Design the fixed internal gear of a 50:1 strain wave drive, which turns the chuck of a rotary table. Distances run from the housing shoulder it sits on, toward the motor.

- Housing: bore 54 mm; the shoulder's inner edge is 42.2 mm across. The motor adapter begins at 14 mm.
- Cup: 100 external teeth from 0 to 6 mm, 35.6 mm over the tips when round. Tip land 0.2 mm, flanks 28° to the tooth's centreline. The round cup is in place first, and the gear slides over it.
- A cam then bends the cup oval, lifting its teeth 0.3 mm at 3 mm. The lift grows in proportion to the distance from the cup's floor, at -14.5 mm.
- One cam turn must move the cup back by 1/50 turn.
- Torque: 15 N m snatches, 35 N m in a jam.
- Lost motion at the chuck: 3 minutes of arc at most.
- Greased, and must resist wear. 1,000 a year, without dies.

With 100 teeth on the cup, 50:1 needs two more on the ring, so it has 102. Their pitch is only about 1.1 mm, so they are wire-eroded in a turned ring of 42CrMo4, which is then nitrided against wear and ground on its 53.98 mm pilot.

The tips stand on 35.65 mm, which lets the round cup through with 0.05 mm to spare. The ring is 6 mm thick, the full length of the cup's teeth.

The bent cup is a cone: its lift grows from 0.25 mm at the shoulder to 0.35 mm at the mouth. The gaps follow in one straight taper, from 0.35 mm deep at the shoulder to 0.42 mm at the mouth, cut with 0.1 mm wire. One shallow depth would jam at the mouth, and steps would end blind inside the ring, where neither a broach nor a wire can cut them.

A steeper taper, from 0.32 mm, would keep the play even along the cup's cone but bind at the shoulder. Where the cup lifts less, bending also draws its teeth less far round toward their gaps. There, 18° from the oval's long axis, a tooth's tip stands 0.045 mm off the middle of its gap, and even play would leave it only 0.033 mm of room. Radial play of 0.05 mm at the shoulder gives it 0.053 mm.

The play is tightest at the mouth, and sets the lost motion there. Radial play of 0.015 mm would give 2 x 0.015 x tan 28° / 17.8 = 0.0009 rad, or 3.1 minutes, just over the limit. So it is 0.012 mm, measured after nitriding: that gives 2.5 minutes, and leaves half a minute for the rest of the drive.

Six M3 screws on a 48 mm circle keep their 5.5 mm heads inside the bore. In a jam each sees 35 / 0.024 / 6 = 243 N.

The model, in build123d:

```python
"""Circular spline."""

from math import asin, degrees, radians, tan
from build123d import *

SNUG = 0.02  # spigots
EDGE = 0.5
CLEAR = {3: 3.4, 4: 4.5, 6: 6.6, 8: 9}
RING_TEETH = 102
FLANK_ANGLE = 28
TIP_LAND = 0.2
FLEX_W = 5
WAVE = 0.3
CUP_X = 62.5
CUP_L = 23
CUP_TIP = 35.6
CUP_FACE = 6
BOSS_T = 2.5
RING_D = 54
RING_T = 6
RING_TIP = 35.65
RING_CIRCLE = 48
RING_SCREWS = 6
SHOULDER_PLAY, MOUTH_PLAY, TIP_ROOM = 0.05, 0.012, 0.08  # radial play round the bent cup, after nitriding
RING_X = CUP_X + CUP_L - RING_T
CAM_X = RING_X + EDGE


def polar(r, angle):
    return Vector(r, 0).rotate(Axis.Z, angle)


def chamfered(outline):
    """The (diameter, z) corners of a half section; a third number chamfers that corner."""
    corners = []
    for before, (d, z, *size), after in zip(outline[-1:] + outline, outline, outline[1:] + outline):
        ways = [Vector((other[0] - d) / 2, other[1] - z).normalized() * size[0] for other in (before, after) if size]
        corners += [(d + 2 * way.X, z + way.Y) for way in ways] or [(d, z)]
    return corners


def turned(outline):
    """Revolves a half section about Z."""
    with BuildSketch(Plane.XZ) as section:
        Polygon(*[(d / 2, z) for d, z in chamfered(outline)], align=None)
    revolve(section.sketch, Axis.Z)


def tooth_corners(teeth, lift, radii):
    """Corners of a ring of the cup's teeth, lifted outward, where their flanks reach the given radii."""
    half = lambda r: degrees(asin((TIP_LAND / 2 + (CUP_TIP / 2 + lift - r) * tan(radians(FLANK_ANGLE))) / r))
    return [polar(r, 360 * k / teeth + side * half(r)) for k in range(teeth) for r, side in radii]


TEETH_FROM = CUP_L - CUP_FACE


def ring_gap(z):
    """The section of one gap. The cup bends as a cone, so the gap deepens toward the cup's mouth, in one taper for a wire."""
    cup_lift = WAVE * (TEETH_FROM + z - BOSS_T) / (CAM_X + FLEX_W / 2 - CUP_X - BOSS_T)
    lift = cup_lift + SHOULDER_PLAY + (MOUTH_PLAY - SHOULDER_PLAY) * z / RING_T
    mouth, root = RING_TIP / 2 - 0.05, CUP_TIP / 2 + lift + TIP_ROOM
    with BuildSketch(Plane.XY.offset(z)) as section:
        Polygon(*tooth_corners(1, lift, [(mouth, -1), (root, -1), (root, 1), (mouth, 1)]), align=None)
    return section.sketch


CIRCULAR_SPLINE = [(RING_TIP, 0, 0.2), (RING_D - SNUG, 0, EDGE), (RING_D - SNUG, RING_T, EDGE), (RING_TIP, RING_T, 0.2)]

with BuildPart(mode=Mode.PRIVATE) as gap:
    loft([ring_gap(-1), ring_gap(RING_T + 1)])

with BuildPart() as spline:
    turned(CIRCULAR_SPLINE)
    with PolarLocations(0, RING_TEETH):
        add(gap.part, mode=Mode.SUBTRACT)
    with PolarLocations(RING_CIRCLE / 2, RING_SCREWS):
        Hole(CLEAR[3] / 2)

result = spline.part
```
